Once a balance is level, this wheel is spun up by hand to jam each front foot's M6 stud in the bed above. Heights are from the bench.

The bed is aluminium, with its underside at 14 mm. The housing's plastic floor lies between 11 and 14 mm and has a hole of 13.5 mm round the stud. It hangs free on the bed, so the wheel must neither clamp nor touch it.

Below is the levelling wheel, 53 mm across its ribs. Its rim reaches up to 5.5 mm and its hub to 6.5 mm, and half a turn (0.5 mm) must remain for loosening.

A thin M6 nut, 10 mm across flats and 3 mm thick, provides the thread. Fingers tighten it to about 150 N mm. Spills of water and ethanol may reach it. Two go into each balance, 6,000 a year.

The wheel has to press on the bed through a hole in a floor that it may not touch. A neck 12 mm across does this, with 0.75 mm free all round, while the rim stops 0.5 mm under the floor.

I mould it in PA6 over the steel nut, so the thread is metal and the hexagon takes the torque. The nut lies flush with the underside, below the neck. Tightening then drives it into the plastic and not out of it.

At 150 N mm the thrust is about 150 / (0.2 x 6) = 125 N. The nut bears on 52 mm² round the 6.6 mm bore, which gives 2.4 MPa, a mild load for PA6.

A diameter of 51 mm brings the effort at the rim down to 150 / 25.5 = 6 N, and 20 ribs give grip. The underside is at 7 mm, which keeps the half turn for loosening.

The model, in CadQuery:

```python
"""Lock wheel. It is moulded over its nut, and its neck reaches through the shell to the bed.
Here z = 0 is the wheel's underside, 7 mm above the bench."""

from math import cos, radians, tan
import cadquery as cq

DRAFT = 1
WALL = 3
WHEEL_D = 51
WHEEL_RIBS = 20
LOCK_T = 4
NUT_T = 3
LOCK_NECK = 12

top = LOCK_T + WALL
rim_top = LOCK_T - 0.5
floor = 2.5
slope = tan(radians(DRAFT))

# Rim, floor, hub and neck, with the bore above the nut
wheel = (
    cq.Workplane("XZ")
    .polyline([
        (0, 0),
        (WHEEL_D / 2, 0),
        (WHEEL_D / 2 - rim_top * slope, rim_top),
        ((WHEEL_D - 5) / 2, rim_top),
        ((WHEEL_D - 5) / 2 - (rim_top - floor) * slope, floor),
        (16 / 2 - floor * slope, floor),
        (16 / 2 - rim_top * slope, rim_top),
        (LOCK_NECK / 2 - (rim_top - NUT_T) * slope, rim_top),
        (LOCK_NECK / 2 - (top - NUT_T) * slope, top),
        (6.6 / 2 + (top - NUT_T) * slope, top),
        (6.6 / 2, NUT_T),
        (0, NUT_T),
    ])
    .close()
    .revolve(360, (0, 0, 0), (0, 1, 0))
)

# Grip ribs
rib = cq.Solid.makeCone(1, 1 - rim_top * slope, rim_top)
ribs = (
    cq.Workplane("XY")
    .polarArray(WHEEL_D / 2, 0, 360, WHEEL_RIBS)
    .eachpoint(lambda loc: rib.moved(loc))
)

# Nut pocket, 10 across flats
nut = cq.Workplane("XY").polygon(6, 10 / cos(radians(30))).extrude(NUT_T)

result = wheel.union(ribs).cut(nut)
```
